Each detachable wing of a drone is held on by a pin that stands out of its root and enters a metal fitting on the aircraft. Distances are from the axis of the lock screw, positive towards the wing.

- Fitting: a round body of 28 mm that lies fore and aft, with a 6.0 mm through hole across it from -14 to +14 mm, its mouth countersunk at 90° to 9 mm.
- An M4 set screw enters the hole from above at 0 and must stop the pin from drawing out.
- Wing root face at +17 mm. Behind it the pin is bonded in a 6.3 mm seat, in a boss that ends at +47 mm.
- The wing is slid on by hand and may arrive a few millimetres off line.
- Worst pull: 157 N, when the whole aircraft hangs from one wing.
- Wet field use, many fittings.
- 40 a year.

The set screw needs something to drop into, so the pin has a groove 4.6 mm wide at the screw's axis, 0.3 mm wider than the M4 screw on each side. Its core is 3.6 mm, or 10.2 mm². The 157 N pull gives 15 MPa there.

I turn it from bright 6 mm bar in 303 stainless, which cuts cleanly and stands the wet. The bar's own surface serves as the bonded part, so only the nose, the groove and the ends are machined.

The pin is 54 mm long: 10 mm beyond the screw, and 27 mm in the wing. The first 25 mm is 5.9 mm across, so it slides freely through the fitting. The tip tapers to 2 mm over 4 mm. In a 9 mm mouth it finds the hole from up to 3.5 mm off centre to the front or rear. The fitting's round face leaves the mouth only 7.9 mm high, so up or down the limit is 2.9 mm. The bonded end has a 0.5 mm chamfer.

The model, in CadQuery:

```python
"""Lock pin. Its tip is at z = 0 and z runs towards the wing; the lock screw's axis is at z = 10."""

import cadquery as cq

LOCK_D = 6
LOCK_L = 54
LOCK_TIP = 10  # from the pin's tip to the middle of its groove
LOCK_NOSE, LOCK_GROOVE = (5.9, 25), (3.6, 4.6)  # diameter and length of each
LOCK_POINT = (2, 4)
LEAD_IN = 0.5

groove_d, groove_w = LOCK_GROOVE
pin = (
    cq.Workplane("XZ")
    .polyline([
        (0, 0),
        (LOCK_POINT[0] / 2, 0),
        (LOCK_NOSE[0] / 2, LOCK_POINT[1]),
        (LOCK_NOSE[0] / 2, LOCK_NOSE[1]),
        (LOCK_D / 2, LOCK_NOSE[1]),
        (LOCK_D / 2, LOCK_L),
        (0, LOCK_L),
    ])
    .close()
    .revolve(360, (0, 0), (0, 1))
    .faces(">Z").edges().chamfer(LEAD_IN)
)
groove = (
    cq.Workplane("XY", origin=(0, 0, LOCK_TIP))
    .circle(LOCK_D)
    .circle(groove_d / 2)
    .extrude(groove_w / 2, both=True)
)

result = pin.cut(groove)
```
